- Gives 135 N ahead at 2,400 rpm inside a duct, and must work astern as well. Torque 1.5 N m, 2 at peak.
- z runs downstream from the hub's front face.
- Duct throat: 122 across, from z 3.5 to 34.5. Tip gap about 1 mm.
- Shaft: 9.99 up to z 29.5, tapering from there to a shoulder 9.2 across at z 31, then an M6 thread to z 46 for a washer 1.6 thick and a lock nut 7 high.
- Drive pin: 2 mm thick, 16 long, across the shaft at z 2. It shears in a jam, so it mustn't carry thrust or clamping.
- A fixed cone, 26 across at its end, stands 1 mm upstream.
- Silty sea water, stones and rope; 100 N sideways on the blades.
- It comes off on deck with one spanner. 400 a year.

Three twisted blades at 400 a year point to investment casting. 316 takes both sea and stones. Only the bore and the pin slot are machined.

The diameter is 120 for the gap and the pitch is 120. At 40 rev/s that is 4.8 m/s, above the 3.4 m/s of a 120 mm jet that gives 135 N, which is a normal slip. The blades are lens-shaped, alike on both faces, so astern they work as they do ahead. They widen to the tip, where the duct keeps water from spilling round. They thin from 3.2 mm at 16 mm radius to about 1.5 at the tip, and the edges stay 1.2 thick so that they cast and survive stones.

The hub is 24 across and 35 long. The nut clamps a 4 mm web onto the shaft's shoulder, and that path takes the thrust. The slot at the front is 2.2 wide and 4 deep, so the pin has play in it along the shaft and passes torque only. A 45° lead-in finds the pin.

The model, in CadQuery:

```python
"""Propeller."""

import cadquery as cq
from math import hypot, pi, sqrt, atan2

LEAD = 0.5  # lead-ins
SHAFT_BORE = 10
PROP_D, PROP_PITCH, BLADES = 120, 120, 3
HUB_D = 24
HUB_L = 35
BLADE_AT = 19
BLADE_EDGE = 1.2
TIP_R = 7
ROOT_R = 2
BLADE_ROOT, BLADE_TIP, BLADE_EDGE_R = (8, 5.4), 29, 130  # outline seen along the shaft
BLADE_ROWS = [(7, 5.4, 4.4), (16, 12, 3.2), (26, 18.4, 2.5), (36, 23.8, 2.1), (46, 28, 1.8), (54, 30.4, 1.6), (62, 32, 1.5)]  # distance out, half width, thickness
PIN_SLOT_W, PIN_SLOT_L, PIN_SLOT_DEPTH = 2.2, 20, 4  # the pin lies in the middle of its depth, and carries torque only
WEB_T, WEB_BORE, UNREAMED = 4, 6.1, 0.6  # the nut clamps this web on the shaft's shoulder


def pitch_line(x, y):
    """Height of a blade's middle surface, a right-hand helicoid."""
    return BLADE_AT + PROP_PITCH * atan2(y, x) / (2 * pi)


def blade_section(x, half, thick):
    """A lens-shaped section, alike on both sides for equal thrust ahead and astern."""
    faces = [[], []]
    for k in range(9):
        s = k / 4 - 1
        y = s * half
        height = (BLADE_EDGE + (thick - BLADE_EDGE) * (1 - s * s)) * hypot(1, PROP_PITCH / (2 * pi * hypot(x, y)))
        for face, side in zip(faces, (-1, 1)):
            face.append((y, pitch_line(x, y) + side * height / 2))
    lower, upper = faces
    return (
        cq.Workplane("YZ", origin=(x, 0, 0))
        .spline(lower)
        .lineTo(*upper[-1])
        .spline(upper[::-1])
        .close()
        .val()
    )


def blade_outline():
    """Wide tips, as ducted propellers have them."""
    root, tip = BLADE_ROOT, (sqrt(PROP_D**2 / 4 - BLADE_TIP**2), BLADE_TIP)
    return (
        cq.Workplane("XY")
        .moveTo(root[0], -root[1])
        .radiusArc((tip[0], -tip[1]), -BLADE_EDGE_R)
        .threePointArc((PROP_D / 2, 0), tip)
        .radiusArc(root, -BLADE_EDGE_R)
        .close()
        .extrude(HUB_L)
        .edges("|Z")
        .edges(">X")
        .fillet(TIP_R)
    )


def propeller_casting():
    loft = cq.Solid.makeLoft([blade_section(*row) for row in BLADE_ROWS])
    blade = cq.Workplane(obj=loft).intersect(blade_outline())
    casting = cq.Workplane("XY").circle(HUB_D / 2).extrude(HUB_L).rotate((0, 0, 0), (0, 0, 1), 180)
    for k in range(BLADES):
        casting = casting.union(blade.rotate((0, 0, 0), (0, 0, 1), k * 360 / BLADES))
    hub = max(casting.faces("%CYLINDER").vals(), key=lambda face: face.Area())
    roots = [edge for wire in hub.innerWires() for edge in wire.Edges()]
    return casting.newObject(roots).fillet(ROOT_R)


def pin_slot(more=0):
    return cq.Workplane("XY").slot2D(PIN_SLOT_L + 2 * more, PIN_SLOT_W + 2 * more)


web, bore = HUB_L - WEB_T, SHAFT_BORE
bore_section = [(0, 0), (bore + 2 * LEAD, 0), (bore, LEAD), (bore, web - UNREAMED), (bore - 0.2, web - UNREAMED), (bore - 0.2, web),
                (WEB_BORE, web), (WEB_BORE, HUB_L), (0, HUB_L)]  # diameter, z
shaft_bore = (
    cq.Workplane("XZ")
    .polyline([(d / 2, z) for d, z in bore_section])
    .close()
    .revolve(360, (0, 0, 0), (0, 1, 0))
)
propeller = (
    propeller_casting()
    .cut(shaft_bore)
    .cut(pin_slot().extrude(PIN_SLOT_DEPTH))
    .cut(pin_slot(LEAD).extrude(LEAD, taper=45))  # leads the drive pin in
)

result = propeller
```
